The middle link of this horse's bit needs a piece that gives a taste to chew on. It lies on the link's steel back, against the tongue, and needn't carry rein pull.

Datum: the link's centre, X along it, Z up. The seat, of stainless steel 316L, is crowned, with its top at Z = 5 mm, 48 mm radius along X and 8 mm across. It is 10.5 mm wide at mid-length and about 11 mm at its ends. Two shoulders, rounded 1 mm at the foot, close it off at X = ±15.6 mm and lean outward 19°. Their tops are at about X = ±16.5 mm, Z = 5 mm, where the steel is 12 mm wide.

Finish flush with the steel all round, with no gap for saliva. Stay below Z = 16 mm and within 16 mm of width. Expect chewing and daily rinsing; nothing may flake off. 5,000 a year.

Copper has the taste, and it has to be solid because a plated layer would be chewed through. I leave it bare, since lacquer would block the taste and flake.

The outside is a half-moon with a rounded crest at Z = 13.7 mm and a greatest width of 14 mm, giving the tongue a broad surface. That makes 8.7 mm of copper at the crest. The flanks tuck in below the widest line to meet the narrower steel, and the hollow underside follows the seat's crown, so the piece straddles the bar.

At the shoulders it ends bluntly, about 2.5 mm thick. A feather edge would press badly and could lift.

Hot pressing from 12 mm rod forms the outside and the hollow together, with the dies parting on the widest line. After trimming, the soft copper is pressed home to close the seat, then silver brazed over its whole area with a cadmium-free alloy that holds nickel, and blended to the steel. Without the nickel, saliva would in time corrode the braze loose from the stainless steel.

CAD program (FreeCAD, mm):

```python
"""Copper arch."""

from math import sqrt

import FreeCAD as App
import Part
from FreeCAD import Vector

ARCH = [  # oval sections from the crest to the shoulder: x, underside, top, width
    (0, 0.8, 13.7, 14),
    (3, 0.7, 13, 14),
    (6, 0.3, 11.9, 13.8),
    (9, -0.2, 10.4, 13.5),
    (12, -1, 8.5, 13),
    (14.5, -1.8, 6.6, 12.5),
    (17, -2.6, 4.6, 12),
]
NOSE = [(18.5, -2.6, 3.2, 11), (19.5, -1.2, 1.2, 9)]  # the steel shoulder runs out into the eye
SEAT_TOP = 5  # the crowned back of the steel bar, which the copper straddles
SEAT_R = 48  # along the link
SEAT_CROWN = 8  # radius across it
SEAT_ANGLE = 38  # between the two shoulders that hold the copper's ends
SEAT_ROUND = 1  # at the foot of each shoulder
SEAT_CENTRE = Vector(0, 0, SEAT_TOP - SEAT_R)


def both_sides(rows):
    """The link's sections from one end to the other."""
    return [(-x, *rest) for x, *rest in rows[:0:-1]] + rows


def link_body():
    """The outer form of the link, steel and copper flush with each other."""
    sections = []
    for x, low, high, width in both_sides(ARCH + NOSE):
        middle = Vector(x, 0, (low + high) / 2)
        oval = Part.Ellipse(middle + Vector(0, width / 2, 0), Vector(x, 0, high), middle)
        sections.append(Part.Wire(oval.toShape()))
    return Part.makeLoft(sections, True, False, False, 8)


def over_seat():
    """The room above the bar's back and between its shoulders."""
    side = (ARCH[0][3] + 1) / 2
    foot = SEAT_R - SEAT_CROWN + sqrt(SEAT_CROWN**2 - side**2)
    top = SEAT_R + 2 * SEAT_CROWN
    foot_left, crown, foot_right, top_right, top_left = [
        SEAT_CENTRE + Vector(0, y, r)
        for y, r in [(-side, foot), (0, SEAT_R), (side, foot), (side, top), (-side, top)]
    ]
    profile = Part.Wire([
        Part.Arc(foot_left, crown, foot_right).toShape(),
        Part.LineSegment(foot_right, top_right).toShape(),
        Part.LineSegment(top_right, top_left).toShape(),
        Part.LineSegment(top_left, foot_left).toShape(),
    ])
    shoulder = Part.Face(profile)
    shoulder.rotate(SEAT_CENTRE, Vector(0, 1, 0), -SEAT_ANGLE / 2)
    room = shoulder.revolve(SEAT_CENTRE, Vector(0, 1, 0), SEAT_ANGLE)
    feet = [
        edge
        for edge in room.Edges
        if isinstance(edge.Curve, Part.Circle) and abs(edge.Curve.Radius - SEAT_CROWN) < 1e-4
    ]
    return room.makeFillet(SEAT_ROUND, feet)


result = link_body().common(over_seat())
Part.show(result)
```
